A 3 mm steel cover closes the side box of a welding robot's turret, and the joint must hold IP54 against spatter dust and splashes although only six M5 screws hold it, up to 161 mm apart. From the lower rear screw, the others are at (1, 77), (160, −1), (160, 100), (303, 0) and (301, 55) mm, and the box's outer edge runs through (−9, −9), (312, −9), (310, 61), (198, 110), (98, 110) and (−7, 84) mm, with rounded corners, a rim 7 mm wide and a 15 mm boss at each screw. Spacer sleeves on the screws, 8 mm across, hold the cover 2 mm off the rim. Behind the cover stands the flange of the gas hose's rubber grommet, 31 mm across and 2 mm thick, with its middle at (262, 51) mm; 300 sets a year.

A thin cover with wide screw spacing would bow between its screws over solid rubber. Closed-cell foam seals with far less force, so that is the material, cut by laser from 3 mm sheet. The sleeves stop the cover at 2 mm, which squeezes the foam by a third wherever there is a screw and keeps it from being crushed.

The frame follows the box, 1 mm inside its edge so that no foam shows or soaks up water. It is 16 mm wide. The rim alone would need less, but the screws stand 8 to 10 mm in from the edge, and this width leaves about 3 mm of foam or more on both sides of each hole. The six holes are 8 mm, to fit round the sleeves, which then hold the soft frame in place while the cover goes on.

A frame of even width would foul the hose's grommet: the flange comes within 13 mm of the box's sloping edge, and the foam would reach 17 mm in, so 4 mm of it would be pushed off the cover. The frame therefore has a notch of 17 mm radius round the grommet's middle, which clears the flange by 1.5 mm. That leaves about 10 mm of foam there, which still covers the rim.

CAD program (CadQuery, mm):

```python
"""Turret gasket. x runs forward and y up, from the turret's own origin: the lower rear screw is at (-190, 199). The face on z = 0 lies on the box's rim."""

import cadquery as cq

STOCK = 3
SIDE_TOP = 306
SIDE_BOX = [(-199, 190, 4), (122, 190, 4), (120.5, 260, 14), (8, SIDE_TOP + STOCK, 40), (-92, SIDE_TOP + STOCK, 40), (-197, 283, 10)]
FOAM_SHEET = 3
LIMITER_D = 8
SIDE_GROMMET = (72, 250)
GROMMET_NOTCH_D = 34  # clears the flange of the hose's grommet, 31 across

SIDE_COVER_SCREWS = [(-190, 199), (-189, 276), (-30, 198), (-30, 299), (113, 199), (111, 254)]


def plate(inset):
    """A flat piece on z = 0, its edge set in from the side of the box."""
    sheet = (
        cq.Workplane("XY")
        .polyline([(a, b) for a, b, r in SIDE_BOX])
        .close()
        .offset2D(-inset)
        .extrude(FOAM_SHEET)
    )
    for a, b, r in SIDE_BOX:
        corner = cq.selectors.NearestToPointSelector((a, b, FOAM_SHEET / 2))
        sheet = sheet.edges(corner).fillet(max(r - inset, 3))
    return sheet


rim, window = plate(1), plate(17)

screws = cq.Workplane("XY").pushPoints(SIDE_COVER_SCREWS).circle(LIMITER_D / 2).extrude(FOAM_SHEET)
notch = cq.Workplane("XY").center(*SIDE_GROMMET).circle(GROMMET_NOTCH_D / 2).extrude(FOAM_SHEET)

result = rim.cut(window).cut(screws).cut(notch)
```
